Inside a sealed gas tank, two steel brackets hold the rear ends of a circuit breaker and of a switch shaft. Each bracket needs two threaded fixing points on the tank's 3 mm stainless wall. This part is one such point.

- The bracket is 6 mm thick and lies flat against the part. An M8 × 20 bolt with a 2.2 mm spring washer comes through it.
- The bolt runs parallel to the wall, 22 mm from it.
- The bracket reaches up to 14 mm past the bolt toward the wall.
- On one bracket the two bolts are only 36 mm apart, side by side along the wall.
- Allow 1 kN at the bolt in any direction, with the shocks of 10,000 breaker operations.
- The wall must not be pierced, as the gas is never renewed.
- Yearly need: 2,400.

A block welded to the wall by one edge gives a thread without a hole through the tank. It is 304 like the wall, so the two weld readily.

The blank is laser cut from 12 mm plate, 34 × 26 mm. The M8 hole is drilled and tapped afterwards in a jig, 22 mm from the welded edge. That distance leaves 8 mm between the wall and the bracket's edge.

The thickness follows from the bolt: 20 mm less 6 mm of bracket and 2.2 mm of washer leaves 11.8 mm of thread engaged, and the end does not stand out.

A width of 26 mm leaves 10 mm between neighbours at 36 mm pitch, for the welding. The worst load is 1 kN along the bolt. At a fully welded edge it gives 1,000 × 22 / (26 × 12² / 6) = 35 MPa. The thinner wall beside it is to be tested.

The model, in CadQuery:

```python
"""Tank lug."""

import cadquery as cq

TANK_LUG_T = 12


def make_tank_lug():
    """Origin: in its tapped hole; it is welded by the edge toward +x."""
    return (
        cq.Workplane("XY")
        .center(5, 0)
        .rect(34, 26)
        .extrude(TANK_LUG_T)
        .cut(cq.Workplane("XY").circle(8 / 2).extrude(TANK_LUG_T))
    )


result = make_tank_lug()
```
